Inside the base of a robot arm a 64 × 58 mm circuit board has to hang upright below a horizontal plate, on four 6 mm spacers with M3 studs on 54 × 48 mm. From the base's axis, x forward, the plate's underside has two M3 threads at (22, ±14) and screw heads 9 mm across at (29, ±29); a 13 mm thick harness rises 3.5 mm in front of the axis and must be tied here, as must a thin lead that crosses to the board, and below the plate 84 mm of height is free in a round room 124 mm across. The load is the board, the pull of the cables and the arm's shaking; 800 a year are wanted.

An angle does it: a foot under the plate and a leg that hangs down. The leg's rear face is at x = 10, right beside the harness, and the board goes on the front. The foot is 17 mm long and 42 mm wide. At the board's full 64 mm it would run into the plate's screw heads; at 42 it clears them by 3.5 mm.

The leg is 69 mm long and widens to 64 mm only from 9 mm below the plate, so the bend is no longer than the foot is wide. Four M3 threads take the spacers. Two pairs of 4.5 mm holes take cable ties, one pair for the rising harness and one for the crossing lead, so pulls end in the steel and not in the board's plugs.

I use 2 mm mild steel: laser cut, bent once with a 2 mm inner radius, tapped and zinc plated.

The part in build123d (millimetres):

```python
"""Board bracket, drawn upside down: z runs down from the plate's underside, y is reversed, and x = 0 is the leg's rear face, 10 mm in front of the base's axis."""

import math
from dataclasses import dataclass
from build123d import *

PITCH = {2: 0.4, 2.5: 0.45, 3: 0.5, 4: 0.7, 5: 0.8}
CLEAR = {2: 2.4, 2.5: 2.9, 3: 3.4, 4: 4.5, 5: 5.5, 8: 9}
DRILL_POINT = 140
SHEET_T = 2
BASE_BOARD_HOLES = [(x, y) for x in (-27, 27) for y in (-24, 24)]


def corners(width, height, centre=(0, 0)):
    return [(centre[0] + i * width / 2, centre[1] + j * height / 2) for i, j in ((1, 1), (-1, 1), (-1, -1), (1, -1))]


def up(z):
    return Plane.XY.offset(z)


def front(x, z=0):
    return Plane((x, 0, z), (0, 1, 0), (1, 0, 0))


def outline(points):
    """A polygon, anticlockwise; a third number rounds that corner."""
    with BuildSketch() as sketch:
        Polygon(*[p[:2] for p in points], align=None)
        for x, y, radius in (p for p in points if len(p) == 3):
            fillet(sketch.vertices().sort_by_distance((x, y, 0))[0], radius)
    return sketch.face()


def prism(face, plane, height):
    return Solid.extrude(face, (0, 0, height)).moved(plane.location)


def spun(outside, inside=None):
    """A body of revolution about z between two contours."""
    inside = inside or [(0, outside[0][1]), (0, outside[-1][1])]
    with BuildPart() as body:
        with BuildSketch(Plane.XZ):
            Polygon(*outside, *reversed(inside), align=None)
        revolve(axis=Axis.Z)
    return body.solid()


@dataclass
class Holes:
    """Holes of one kind: drilled, tapped, reamed or flat (spot faces and counterbores). Blind ones end in the drill's point."""
    name: str
    plane: Plane
    points: list
    d: float
    depth: float
    kind: str = "drilled"
    through: bool = False

    @property
    def drill(self):
        return round(round(self.d, 1) - {"tapped": PITCH.get(self.d, 1), "reamed": 0.2}.get(self.kind, 0), 2)

    @property
    def sized_depth(self):
        return self.depth + self.through * (2 * PITCH.get(self.d, 1) if self.kind == "tapped" else 0.5)

    @property
    def drill_depth(self):
        return self.sized_depth + {"tapped": 2 * PITCH.get(self.d, 1), "reamed": 0.8}.get(self.kind, 0)

    @property
    def point(self):
        return 0 if self.kind == "flat" else self.drill / 2 / math.tan(math.radians(DRILL_POINT / 2))

    def removes(self):
        wall = [(self.drill / 2, -self.drill_depth), (self.drill / 2, -self.sized_depth), (self.d / 2, -self.sized_depth), (self.d / 2, 0)]
        hole = spun(list(dict.fromkeys(wall)), [(0, -self.drill_depth - self.point), (0, 0)])
        return [Pos(point) * hole for point in self.points]


def machine(features):
    """Cuts the features from the part that is being built."""
    for feature in features:
        add([solid.moved(feature.plane.location) for solid in feature.removes()], mode=Mode.SUBTRACT)


def tapped(name, plane, points, size, depth, through=False):
    return Holes(name, plane, points, size, depth, "tapped", through)


def clearance(name, plane, points, size, depth):
    return Holes(name, plane, points, CLEAR[size], depth, through=True)


BOARD_BRACKET_SCREWS = [(12, -14), (12, 14)]


@dataclass
class Bracket:
    """A bent angle that carries a board and two cable ties: the foot lies along +x, the leg stands along +z."""
    width: float
    foot_width: float
    foot: float
    leg: float
    foot_holes: list
    board_holes: list  # (y, z), tapped M3
    tie_holes: list

    @property
    def cuts(self):
        return [tapped("board spacers", front(SHEET_T), self.board_holes, 3, SHEET_T, True)]


BASE_BOARD_AT, BASE_TIE, SIGNAL_TIE, TIE_HOLE_D, BRACKET_NECK = 39, 48, 22, 4.5, 9
BOARD_BRACKET = Bracket(64, 42, 17, 69, BOARD_BRACKET_SCREWS, [(y, BASE_BOARD_AT + z) for y, z in BASE_BOARD_HOLES],
                        [(-5, BASE_TIE), (5, BASE_TIE), (SIGNAL_TIE, BASE_TIE - 4.5), (SIGNAL_TIE, BASE_TIE + 4.5)])
bracket = BOARD_BRACKET

t = SHEET_T
section = outline([(0, 0, 2 * t), (bracket.foot, 0), (bracket.foot, t), (t, t, t), (t, bracket.leg), (0, bracket.leg)])
with BuildPart() as angle:
    add(prism(section, Plane.XZ.offset(-bracket.foot_width / 2), bracket.foot_width))
    add(prism(outline(corners(bracket.width, bracket.leg - BRACKET_NECK)), front(0, (bracket.leg + BRACKET_NECK) / 2), t))
    machine([clearance("foot", up(t), bracket.foot_holes, 3, t), Holes("tie", front(t), bracket.tie_holes, TIE_HOLE_D, t, through=True), *bracket.cuts])

result = angle.part
```
